Open-topped box for a rover's computer and 5 V regulator; 5 a year. Datum: middle of the box, underside z = 0; y forward.

- Computer board 85 × 56: screws at x −24 and 34, y −23.5 and 25.5. Its jacks face right, from y −24.7 to 27.2. Its tallest plug stands 16.5 above the board's face, with leads turning over it.
- Regulator board 26 × 50: screws at x −36.5, y ±21. Two USB sockets face left at y ±10, 7.5 above the board's underside.
- Battery and signal leads enter from the rear at x 38.
- A snap-on lid with a 4 mm lip and small barbs carries a blower 7 high that blows forward between x −4 and 17.
- Stands on two pads at x ±47, 3.5 above a tray.
- Heat: 5 W in air of 45 °C. Drips fall from above.

Windows on all four sides and only five boxes a year point to filament printing, on the floor with the top open. PETG stays firm in air that is some 10 K warmer than 45 °C.

- Outside it is 120 × 64 × 32 with 2 mm walls. The boards sit at z 6 on pillars 6 mm across, so the tall plug ends at 24.1 and its leads have 7.9 to turn under the lid.
- Drips come from above, so air comes in from below: twelve slots of 2.5 × 32 in the floor. Six small ones in the front wall cool the regulator. The blower's notch at the front edge lets the air out.
- The socket windows have sloping shoulders, so they print without support.
- The jacks' opening runs to the top edge, so the board drops straight in.
- Pockets inside the walls take the lid's barbs, and a notch at the rear lets a screwdriver spring the lid off.

The model, in CadQuery:

```python
"""Computer case."""

import cadquery as cq

SIDES = (-1, 1)
LIP = 4
BARB = 0.5
CASE = (120, 64, 32)
CASE_T = 2
CASE_SEAM_Z = 20
COMPUTER_X = 15
COMPUTER_Y = 1
COMPUTER_Z = 6
COMPUTER_HOLES = [(x, y) for x in (-39, 19) for y in (-24.5, 24.5)]
NETWORK_JACK = (21.3, 16, 13.5)
NETWORK_JACK_Y = -17.75
USB_JACK = (17.5, 14.5, 16)
USB_JACKS_Y = (1, 19)
BLOWER = (30, 30, 7)
BLOWER_AT = (9, 13)
BLOWER_MOUTH = (-13, 8)
REGULATOR_X = -44.5
REGULATOR_HOLES = [(8, -21), (8, 21)]
PORT_Z, POWER_PORT_Y, LEAD_PORT_X = COMPUTER_Z + 7.5, (-10, 10), 38  # the regulator's sockets, and the window for the battery and serial leads


def block(x, y, z):
    """A box between two values on each axis."""
    size = [abs(span[1] - span[0]) for span in (x, y, z)]
    return cq.Workplane().box(*size).translate(tuple(sum(span) / 2 for span in (x, y, z)))


def both(half):
    return -half, half


def mirrored(points):
    """A closed outline from its right half."""
    return [*points, *((-x, y) for x, y in reversed(points))]


def pad(size, radius, z=0):
    """A block with round upright corners, standing on z."""
    return (
        cq.Workplane(origin=(0, 0, z))
        .box(*size, centered=(True, True, False))
        .edges("|Z")
        .fillet(radius)
    )


def across(x):
    return cq.Workplane("YZ", origin=(x, 0, 0))


def snap_beads(size, wall, z, grow=0):
    """Four barbs with a lead-in below, on a lid's lip or, cut a little larger, in its box."""
    y = size[1] / 2 - wall
    barb = [(-0.3, -1.1 - grow), (BARB + grow, -0.1 - grow), (BARB + grow, 0.2 + grow), (0, 0.2 + grow), (-0.3, 0.5 + grow)]
    return (
        across(size[0] / 5)
        .polyline([(y + out, z + up) for out, up in barb])
        .close()
        .extrude(3 + 2 * grow, both=True)
        .mirror("YZ", union=True)
        .mirror("XZ", union=True)
    )


def lid_catches(box, size, wall):
    """Cuts a box's pockets for the barbs, and the notch at which a screwdriver springs the wall and lifts the lid."""
    box = box.cut(snap_beads(size, wall, size[2] + 1.2 - LIP, 0.2))
    return box.cut(block(both(3), (-size[1] / 2, wall - size[1] / 2), (size[2] - 1.2, size[2])))


def port(middle, plane):
    """A window for a plug; its shoulders slope, so that it prints without support."""
    points = [(middle + x, PORT_Z + z) for x, z in mirrored([(8.5, -5.5), (8.5, 4), (4.5, 7.5)])]
    return plane.polyline(points).close().extrude(2 * CASE_T, both=True)


JACK_NOTCH = (COMPUTER_Y + NETWORK_JACK_Y - NETWORK_JACK[1] / 2 - 0.7, COMPUTER_Y + USB_JACKS_Y[-1] + USB_JACK[1] / 2 + 0.7)


def blower_notch(top):
    """The way for the blower's air, in the case or in its lid's lip."""
    return block([BLOWER_AT[0] + x for x in BLOWER_MOUTH], (BLOWER_AT[1], CASE[1]), (top - BLOWER[2], top))


case = pad(CASE, 5).cut(pad((CASE[0] - 2 * CASE_T, CASE[1] - 2 * CASE_T, CASE[2]), 5 - CASE_T, CASE_T))

for way in SIDES:  # a shallow groove along each long wall, for looks only
    y = way * CASE[1] / 2
    groove = [(y, CASE_SEAM_Z - 0.5), (y - way * 0.4, CASE_SEAM_Z), (y, CASE_SEAM_Z + 0.5)]
    case = case.cut(across(0).polyline(groove).close().extrude(CASE[0] / 2, both=True))

posts = [*((COMPUTER_X + x, COMPUTER_Y + y) for x, y in COMPUTER_HOLES), *((REGULATOR_X + x, y) for x, y in REGULATOR_HOLES)]
case = case.union(cq.Workplane(origin=(0, 0, CASE_T)).pushPoints(posts).circle(6 / 2).extrude(COMPUTER_Z - CASE_T))
case = case.cut(cq.Workplane(origin=(0, 0, 0.6)).pushPoints(posts).circle(1.75 / 2).extrude(COMPUTER_Z - 0.6))

for y in POWER_PORT_Y:
    case = case.cut(port(y, across(-CASE[0] / 2)))
case = case.cut(port(LEAD_PORT_X, cq.Workplane("XZ", origin=(0, -CASE[1] / 2, 0))))
case = case.cut(block((CASE[0] / 2 - 5, CASE[0]), JACK_NOTCH, (COMPUTER_Z + 1, CASE[2])))
case = case.cut(blower_notch(CASE[2]))

# air comes in through the floor, where no drip does
case = case.cut(cq.Workplane().rarray(6, 1, 12, 1).rect(2.5, 32).extrude(CASE_T, both=True))
# and past the regulator
case = case.cut(
    cq.Workplane("XZ", origin=(-36, CASE[1] / 2, 15.5))
    .rarray(6, 1, 6, 1)
    .rect(2, 6)
    .extrude(CASE_T, both=True)
)

result = lid_catches(case, CASE, CASE_T)
```
